- Fixed half of the AC magnet that closes a contactor. Its coil has 4,800 turns on 220 V, 50 Hz.
- The armature is an E, 44 × 13 mm, with a 12 mm centre leg and 6 mm outer legs. It comes down 4.5 mm and lands on the outer poles, 500,000 times.
- Closed, the magnet holds 16.4 N without chatter. Without voltage it must let go.
- Heights count down from the pole plane. The bobbin stands at 11.1 mm; its opening is 12.4 × 13.5 mm and its flange 31.2 mm long. The coil reaches 14.7 mm from the centre.
- Each outer pole carries a copper ring with bars 1.2 mm wide and 1.5 mm thick and an eye of 13.5 × 3.5 mm. Its top lies at 0.8 mm, and its outer bar is staked 0.4 mm inward.
- A pad, squeezed to 1.4 mm, lies on the floor at 18.5 mm.
- Room: 45.2 × 16.2 mm; at the rings' height, 54.6 × 16.1 mm.
- 100,000 a year.

Alternating flux would drive eddy currents round a solid core, so this one is a stack of 0.5 mm electrical steel sheets, stamped to one outline, riveted and ground on the poles.

The peak flux is 220 / (4.44 × 50 × 4,800) = 0.21 mWb. In a 12 × 13 mm centre leg, about 95% of it steel, that is 1.4 T. Each outer leg carries half the flux and is half as wide. The 10 mm windows leave 1.3 mm beside the coil.

The outer poles take the blow. The centre leg is ground 0.15 mm short, because with all three legs touching, remanence could hold the armature.

A slot 1.2 mm wide and 2.3 mm deep in each outer pole takes the ring's inner bar, and leaves 3.6 of the 6 mm inside the ring. A 0.4 mm notch in the outer face takes the staked bar.

Four 2.1 mm rivet holes sit in the lower corners and behind the outer poles, where the sheets are struck.

CAD program (build123d, mm):

```python
"""Core. The centre leg is ground short, so that remanence can't hold the armature.
The solid stands on z = 0, the yoke's underside, and its pole plane is at z = 17.1;
FOOT_Z, POLE_Z and CORE_Z are heights in the contactor."""

from build123d import *

WALL = 2
SEAT = 0.05
FOOT_Z = 11
CORE_L, CORE_T, YOKE, CENTRE_LEG, OUTER_LEG, POLE_Z, CENTRE_GAP, RIVET = 44, 13, 6, 12, 6, 29.5, 0.15, 2
CUSHION = (CORE_T, CORE_L - WALL, 2)
SQUEEZE = 0.6
POLE_RIVET = 5.5
RING_L = 6
RING_BAR = 1.2
RING_T = 1.5
RING_SINK = 2.3
STAKE = 0.4
RING_Y = CORE_L / 2 + RING_BAR - RING_L / 2
CORE_Z = FOOT_Z + CUSHION[2] - SQUEEZE
CORE_H = POLE_Z - CORE_Z
LEG_Y = (CORE_L - OUTER_LEG) / 2
CUT = Mode.SUBTRACT
ON_FLOOR = (Align.CENTER, Align.CENTER, Align.MIN)


def pair(x):
    return -x, x


def rivet_places(height):
    return [(y, z) for y in pair(LEG_Y) for z in (YOKE / 2, height - POLE_RIVET)]


def e_stack(height):
    """A laminated E, legs up, with rivet holes in its corners and behind its outer poles."""
    window = (CORE_L - CENTRE_LEG) / 2 - OUTER_LEG
    with BuildPart() as stack:
        with BuildSketch(Plane.YZ):
            Rectangle(CORE_L, height, align=(Align.CENTER, Align.MIN))
            with Locations(*[(y, YOKE) for y in pair((CENTRE_LEG + window) / 2)]):
                Rectangle(window, height, align=(Align.CENTER, Align.MIN), mode=CUT)
            with Locations(*rivet_places(height)):
                Circle(RIVET / 2 + SEAT, mode=CUT)
        extrude(amount=CORE_T / 2, both=True)
    return stack.part


with BuildPart() as core:
    add(e_stack(CORE_H))
    with Locations((0, 0, CORE_H - CENTRE_GAP)):
        Box(CORE_T, CENTRE_LEG, CENTRE_GAP, align=ON_FLOOR, mode=CUT)
    with Locations(*[(0, y, CORE_H - RING_SINK) for y in pair(RING_Y - (RING_L - RING_BAR) / 2)]):
        Box(CORE_T, RING_BAR, RING_SINK, align=ON_FLOOR, mode=CUT)
    with Locations(*[(0, y, CORE_H - RING_SINK) for y in pair(CORE_L / 2)]):
        Box(CORE_T, 2 * STAKE, RING_T, align=ON_FLOOR, mode=CUT)

result = core.part
```
